A loaded axle beam rocks 2° each way on a fixed pin, and needs a bearing at each end of its boss.

From the boss's end face: the seat is 80 mm in bore and 70 deep, and the boss is 110 outside. At mid position a fixed steel face stands 4.5 mm away; the beam must not rub on it, but total end play should stay near 1 mm. The pin is 69.8 mm in diameter, ground, and brings grease through a 5 mm hole in its underside, which is the loaded side, about 20 mm inside the boss.

Radial load is up to 92 kN on one bearing, and 127 kN for a moment when a crane sets a load down. Braking pushes the beam endways. The place is dusty and wet, and movement is slow. Quantity: 240 a year.

Slow rocking under high load, with dirt about, suits greased bronze better than a rolling bearing, whose balls or rollers would dent the same spots. I turn a flanged bush from cast phosphor bronze tube.

Its barrel goes 66 mm into the 70 mm seat, which leaves a 4 mm pocket for grease behind it. The ring groove for grease leaves 60 mm of the barrel to bear, and the lengthwise groove at the bottom takes 4 x 52 mm from that. The pressure is 92,000 / (69.8 x 60 - 4 x 52) = 23 MPa, and 32 MPa for the moment of set-down.

The flange is 100 mm across and 4 thick. It takes the endways push on bronze and leaves 0.5 mm at each end, so 1 mm in all.

The outside is 80.08 mm, a press fit. Pressing can close the 70 mm bore by up to that 0.08, so at least 0.12 mm of play remains on the pin. A 1 mm chamfer leads the barrel in.

In a plain bore the grease wouldn't spread: the load presses the bronze against the pin's hole, and the rocking slides the surfaces only 2.4 mm. So a ring groove 6 mm wide and 2 deep runs round the bore, its middle 20.5 mm from the flange's inner face, and stays over the 5 mm hole through the end play. Four evenly spaced lengthwise grooves cross it, 4 wide and 1.5 deep, and stop 6 mm short of each end. The bush is pressed in with one of them at the bottom, so that grease reaches the middle of the loaded side.

The model, in FreeCAD:

```python
"""Pivot bush."""

import FreeCAD as App
import Part
from FreeCAD import Vector

PRESS = 0.08
PIN_D = 70
BUSH_D = 80
BUSH_L = 70
BUSH_FLANGE = (100, 4)
RING_Z, RING_W, RING_DEPTH = -20.5, 6, 2  # grease groove over the pin's hole
GROOVE_W, GROOVE_DEPTH, GROOVE_END = 4, 1.5, 6  # lengthwise grease grooves, and how far short of each end they stop


def broken(outline):
    """The corners (radius, 0, z) of a turned outline, which is given as (diameter, z) or (diameter, z, chamfer)."""
    corners = [Vector(c[0] / 2, 0, c[1]) for c in outline]
    points = []
    for k, (corner, given) in enumerate(zip(corners, outline)):
        beside = (corners[k - 1], corners[(k + 1) % len(corners)])
        points += [corner + (b - corner).normalize() * given[2] for b in beside] if len(given) > 2 else [corner]
    return points


def half_section(outline):
    points = broken(outline)
    return Part.Face(Part.makePolygon(points + points[:1]))


PIVOT_BUSH = [(PIN_D, BUSH_FLANGE[1] - BUSH_L, 0.5), (BUSH_D + PRESS, BUSH_FLANGE[1] - BUSH_L, 1), (BUSH_D + PRESS, 0), (BUSH_FLANGE[0], 0), (*BUSH_FLANGE, 0.5),
              (PIN_D, BUSH_FLANGE[1], 1), (PIN_D, RING_Z + RING_W / 2), (PIN_D + 2 * RING_DEPTH, RING_Z + RING_W / 2),
              (PIN_D + 2 * RING_DEPTH, RING_Z - RING_W / 2), (PIN_D, RING_Z - RING_W / 2)]


def make_pivot_bush():
    bush = half_section(PIVOT_BUSH).revolve(Vector(0, 0, 0), Vector(0, 0, 1), 360)
    across, length = PIN_D + 2 * GROOVE_DEPTH, BUSH_L - 2 * GROOVE_END
    bottom = BUSH_FLANGE[1] - BUSH_L + GROOVE_END
    # each box cuts two opposite grooves; one of the four is pressed in at the bottom
    bush = bush.cut(Part.makeBox(across, GROOVE_W, length, Vector(-across / 2, -GROOVE_W / 2, bottom)))
    bush = bush.cut(Part.makeBox(GROOVE_W, across, length, Vector(-GROOVE_W / 2, -across / 2, bottom)))
    return bush.removeSplitter()


result = make_pivot_bush()
Part.show(result)
```
